Design the earth contact of a 16 A industrial plug, which joins the cable's earth core to a sprung 7 mm sleeve in the socket. Measured from its tip, it offers 36 mm of contact length, then sits in a plastic floor with a 9.2 mm recess from 36 to 37 and a 7.61 mm hole from 37 to 42.5; behind that the bore is at least 7.7 mm, a saddle for an M3.5 side screw lies at 51.5, and the surrounding walls end at 63.5. It takes 50 N of plugging or withdrawal force, enters from the front, and must clamp a core of 1 to 2.5 mm², stripped 10 to 12 mm, securely under bought M3.5 x 8 screws with 6 mm heads and round tips, 200,000 times a year.

One piece from tip to terminal avoids a joint in the earth path. Free-cutting C360 brass bar suits it, since its whole outside is round.

The 9 mm shoulder fills the recess and bears on about 18 mm² of floor, so 50 N gives under 3 MPa. The knurled seat is turned to 7.7 mm, 0.09 over its hole, and the knurl's crests add about 0.3. The barrel behind it drops to 7.5 mm and passes freely.

The wire bore is 3.6 mm wide and 11 mm deep. It lies 0.7 mm off centre, which leaves 2.65 mm of wall for the M3.5 thread, over four pitches. Two screws hold the core. One must sit at 51.5 mm, over the saddle, which holds the pin against withdrawal; the other is at 57.8, so that the 6 mm heads clear each other by 0.3. They lie 9 and 2.7 mm from the mouth, and both bear on copper even when only 10 mm is stripped.

CAD program (CadQuery, mm):

```python
"""Earth pin."""

from math import radians, tan
import cadquery as cq

SHROUD_DEPTH = 37
PIN_SETBACK = 1
EARTH = dict(d=7, tip=1.5, shoulder=9, barrel=7.5, length=60.5, depth=11, screws=[51.5, 57.8])
CONTACT_L, SHOULDER_L = SHROUD_DEPTH - PIN_SETBACK, 1  # the shoulder lies flush in the floor
KNURL_OVER, KNURL_END, KNURL_LEAD, PIN_EDGE = 0.2, 42.5, 0.5, 0.3
WIRE_BORE = 3.6  # pillar terminal for 1 to 2.5 mm2, stripped 10 to 12
WIRE_OFFSET = 0.7  # the bore lies off centre, for four pitches of thread
SCREW_D = 3.5


def make_pin(d, tip, shoulder, barrel, length, depth, screws):
    r, seat, bore, back = d / 2, (barrel + KNURL_OVER) / 2, WIRE_BORE / 2, CONTACT_L + SHOULDER_L

    # Contact, shoulder that takes the plugging force, knurled seat and barrel
    pin = (
        cq.Workplane("XZ")
        .lineTo(r - tip, 0)
        .tangentArcPoint((tip, tip))
        .lineTo(r, CONTACT_L)
        .lineTo(shoulder / 2, CONTACT_L)
        .lineTo(shoulder / 2, back)
        .lineTo(seat, back)
        .lineTo(seat, KNURL_END)
        .lineTo(barrel / 2, KNURL_END + KNURL_LEAD)
        .lineTo(barrel / 2, length - PIN_EDGE)
        .lineTo(barrel / 2 - PIN_EDGE, length)
        .lineTo(0, length)
        .close()
        .revolve(360, (0, 0, 0), (0, 1, 0))
    )

    # Wire bore and tapped cross holes
    drilled = (
        cq.Workplane("XZ", origin=(-WIRE_OFFSET, 0, 0))
        .polyline([
            (0, length), (bore + PIN_EDGE, length), (bore, length - PIN_EDGE),
            (bore, length - depth), (0, length - depth - bore / tan(radians(59))),
        ])
        .close()
        .revolve(360, (0, 0, 0), (0, 1, 0))
    )
    tapped = (
        cq.Workplane("YZ", origin=(barrel / 2, 0, 0))
        .pushPoints([(0, z) for z in screws])
        .circle(SCREW_D / 2)
        .extrude(-(barrel / 2 + WIRE_OFFSET))
    )
    return pin.cut(drilled).cut(tapped)


result = make_pin(**EARTH)
```
